Under the floor of a vacuum concentrator's heated chamber, a 400 W heater mat is stuck to the metal. We need the layer that goes between this mat and the cover plate below it. It should keep the heat in the chamber and hold the mat against the floor, even if the glue weakens.

Measured from its centre, the mat is a flat ring, 296 mm outside and 132 mm inside diameter. The cover plate lies 4.5 mm below it. The mat's lead-out is a round boss, 16 mm across, which points down through the layer and the plate, 130 mm from the centre. The mat can reach 100 °C. The space is dry and at normal air pressure. Yearly need is 300.

The layer has to insulate and also push. A soft sponge does both, and silicone withstands the mat's 100 °C. I take 6 mm sheet for the 4.5 mm gap, so the plate squeezes it by 25%. It then presses on the mat all the way round and makes up for small unevenness. A mat that lifted from the floor would overheat at that spot.

The ring has the mat's own outline, 296 and 132 mm, so the mat is backed everywhere except close round its lead-out.

A 20 mm hole leaves 2 mm all round the lead-out, enough to fit the sponge without dragging on the wires. Outside the hole, 148 − 140 = 8 mm of sponge remains, so the ring stays in one piece when handled.

The shape is flat with plain edges. A steel-rule die cuts it in one stroke and costs little for 300 a year.

The part in CadQuery (millimetres):

```python
"""Heater insulation."""

from math import cos, radians, sin
import cadquery as cq

HEATER, INSULATION, LEADS_D = (296, 132), 6, 20


def polar(r, angle):
    return r * cos(radians(angle)), r * sin(radians(angle))


LEADS_AT = polar(130, 275)


def sleeve(outer, bore, length):
    return cq.Workplane("XY").circle(outer / 2).circle(bore / 2).extrude(length)


leads_hole = cq.Workplane("XY").center(*LEADS_AT).circle(LEADS_D / 2).extrude(INSULATION)

result = sleeve(*HEATER, INSULATION).cut(leads_hole)
```
